- Top of a 12 t vehicle stand's frame: passes the load from a thrust bearing into three legs, and guides the lifting screw.
- Datum: upper end face of the column tube (50.8 outside, wall 5), on its axis; mm, z up.
- Bearing 81111, 78 across and 16 high: underside at z 39.5.
- Nut hub, 54.98 across, turns down to z 28.5. Its groove, 5 wide and 49 across at the floor, is centred at z 35.
- One M6 grease nipple at -83° and two M6 × 20 dog-point screws at 45° and 135° must reach that groove; dog tips at radius 25.
- Screw: 37.8 across.
- Key: z 0 to 28, 8 wide, radius 13.3 to 25.3, at -128°.
- Leg lugs at 90°, 210° and 330°: 25.4 wide, inner faces at radius 32, z -9.4 to 25.5, joined for life.
- Load: 118 kN down; each lug is pushed up with 41 kN and inward with 31 kN.
- 3,000 a year.

The lugs and column are joined for life, so the head is S355, which welds well. It is turned from bar, a 70 mm collar under a 90 mm cup. Three milled flats, 28 mm wide, seat the lugs and leave a little land for the weld. The cup overhangs the lug tops, so their upward push goes into solid steel. The bearing's race lies almost straight above, on a 14 mm floor.

Welding on the lugs distorts the bores, so the 78 mm bearing seat, the 55.3 mm hub well and the 38 mm screw guide are finished afterwards in one holding, before the column is welded on. The seat is only 5 mm high; above it the cup opens to 80 mm, so the turning race runs free.

The key's slot is broached right through. The column's end closes it below and the nut's hub above. The column enters a 14.5 mm deep socket. All three M6 ports lie at one height and run in through the cup's floor, below the bearing.

The part in FreeCAD (millimetres):

```python
"""Head, z up from its lower face; the column's upper end, the brief's datum, is at z = 14.5 here."""

import FreeCAD as App
import Part
from FreeCAD import Vector

LEG_ANGLES = (90, 210, 330)
SADDLE_ANGLE = -128
NIPPLE_ANGLE = -83
EDGE = 1
BEARING_D = 78
COLLAR_D = 70
COLLAR_H = 40
FLAT_R = 32
CUP_D = 90
CUP_H = 29
CUP_EDGE = 2
HEAD_H = COLLAR_H + CUP_H
SOCKET_D, SOCKET_H, GUIDE_D = 51.1, 14.5, 38
CUP_BORE, CUP_DEPTH, SEAT_H = 80, 15, 5
CUP_FLOOR = HEAD_H - CUP_DEPTH
KEY_W, KEY_DEPTH, KEY_H, KEY_R, KEY_PLAY = 8, 12, 28, 13.3, 0.1  # parallel key DIN 6885 B, set on edge
WELL_D, WELL_FLOOR = 55.3, SOCKET_H + KEY_H  # the nut's hub runs in it
PORT_D, PORT_PITCH, PORT_Z = 6, 1, 49.5
NIPPLE_TAP = 9
DOG_ANGLES = (45, 135)


def radial(angle, r, z):
    """A place on the stand's side, its z pointing outward."""
    turn = App.Placement(Vector(0, 0, 0), App.Rotation(Vector(0, 0, 1), angle))
    return turn * App.Placement(Vector(r, 0, z), App.Rotation(Vector(0, 1, 0), 90))


cup = Part.makeCylinder(CUP_D / 2, CUP_H, Vector(0, 0, COLLAR_H))
cup = cup.makeFillet(CUP_EDGE, [e for e in cup.Edges if isinstance(e.Curve, Part.Circle)])

collar = Part.makeCylinder(COLLAR_D / 2, COLLAR_H).cut(Part.makeCylinder(SOCKET_D / 2, SOCKET_H))
collar = collar.makeChamfer(EDGE, [e for e in collar.Edges if abs(e.CenterOfMass.z) < 1e-6])

part = cup.fuse(collar)
for a in LEG_ANGLES:
    flat = Part.makeBox(COLLAR_H, COLLAR_D, COLLAR_D, Vector(-COLLAR_H / 2, -COLLAR_D / 2, 0))
    flat.Placement = radial(a, FLAT_R, COLLAR_H / 2)
    part = part.cut(flat)

part = part.cut(Part.makeCylinder(GUIDE_D / 2, HEAD_H))
part = part.cut(Part.makeCylinder(BEARING_D / 2, CUP_DEPTH, Vector(0, 0, CUP_FLOOR)))  # H7 seat for the 81111
part = part.cut(Part.makeCylinder(CUP_BORE / 2, CUP_DEPTH - SEAT_H, Vector(0, 0, CUP_FLOOR + SEAT_H)))
part = part.cut(Part.makeCylinder(WELL_D / 2, HEAD_H - WELL_FLOOR, Vector(0, 0, WELL_FLOOR)))
part = part.cut(
    Part.makeCone(BEARING_D / 2, CUP_BORE / 2, EDGE, Vector(0, 0, CUP_FLOOR + SEAT_H - EDGE))
)

# The key stands in this broached slot on the column's end, under the nut's hub
slot = Part.makeBox(
    KEY_R + KEY_DEPTH + KEY_PLAY,
    KEY_W + KEY_PLAY,
    WELL_FLOOR,
    Vector(0, -(KEY_W + KEY_PLAY) / 2, 0),
)
slot.rotate(Vector(0, 0, 0), Vector(0, 0, 1), SADDLE_ANGLE)
part = part.cut(slot)

nipple = Part.makeCylinder((PORT_D - PORT_PITCH) / 2, CUP_D)
nipple.Placement = radial(NIPPLE_ANGLE, 0, PORT_Z)
part = part.cut(nipple)
tap = Part.makeCylinder(PORT_D / 2, CUP_D)
tap.Placement = radial(NIPPLE_ANGLE, CUP_D / 2 - NIPPLE_TAP, PORT_Z)
part = part.cut(tap)
for a in DOG_ANGLES:
    port = Part.makeCylinder(PORT_D / 2, CUP_D)
    port.Placement = radial(a, 0, PORT_Z)
    part = part.cut(port)

result = part.removeSplitter()
Part.show(result)
```
